- Keeps a 0.4 kg lithium pack in place inside a mower's sealed chassis.
- Datum: centre of the pack's top face.
- Pack: 70 mm in x, 113 in y, 22 high. Its x sides are flat; its y ends are rounded by 9 mm.
- A foam pad, 16 × 100 × 2, lies along y on top and should be squeezed to 1.4 mm.
- Two posts stand at y ±61.5, their tops 1.4 mm above the pack. They limit the pack in y, but nothing else holds it in x. Each post is cored for a 4.2 mm thread-forming screw.
- Loads: 8 N along x in a hard bump, 4 N upward when the mower is turned over.
- Dry, warm from charging. The pack must come out for replacement.
- Yearly need: 20,000.

The loads are only a few newtons; what counts is an even squeeze on the foam and a hold in x. One moulded bridge does both, in glass-filled polypropylene so that it does not sag under steady load.

A strip 18 mm wide and 2.5 thick spans the posts, 123 mm apart, with a 4.6 mm hole at each end for a screw. Its flat underside rests on the posts and so sets the foam's 1.4 mm. Two ribs, 4.5 mm high and 110 long, stiffen the span.

In the middle the plate widens past the pack. A lip 46 mm long hangs down at each side, 0.3 mm off the flat faces. It reaches 8.6 mm below the pack's top and stops it sliding fore and aft. All ribs stand along the draw, so a plain two-part mould makes it.

CAD program (CadQuery, mm):

```python
"""Battery clamp. Holds the pack down and keeps it from sliding. z = 0 is its underside, 1.4 above the pack's top face"""

import cadquery as cq

FINE_DRAFT = 0.6
CLEAR = 4.6
BATTERY = (70, 113, 22)
BATTERY_POST = (532, 61.5)

half = BATTERY[0] / 2 + 0.3

strap = (
    cq.Workplane("XY")
    .rect(18, 2 * BATTERY_POST[1] + 12)
    .extrude(2.5)
    .edges("|Z")
    .fillet(6)
)
plate = cq.Workplane("XY").rect(2 * half + 5, 50).extrude(2.5).edges("|Z").fillet(1)

side_ribs = (
    cq.Workplane("XY")
    .workplane(invert=True)
    .pushPoints([(s * (half + 1.1), 0) for s in (1, -1)])
    .rect(2.2, 46)
    .extrude(10, taper=FINE_DRAFT)
)
top_ribs = (
    cq.Workplane("XY")
    .workplane(offset=2.5)
    .pushPoints([(s * 6.5, 0) for s in (1, -1)])
    .rect(1.8, 110)
    .extrude(7 - 2.5, taper=FINE_DRAFT)
)

clamp = (
    strap.union(plate)
    .union(side_ribs)
    .union(top_ribs)
    .cut(
        cq.Workplane("XY")
        .pushPoints([(0, s * BATTERY_POST[1]) for s in (1, -1)])
        .circle(CLEAR / 2)
        .extrude(2.5)
    )
)

result = clamp
```
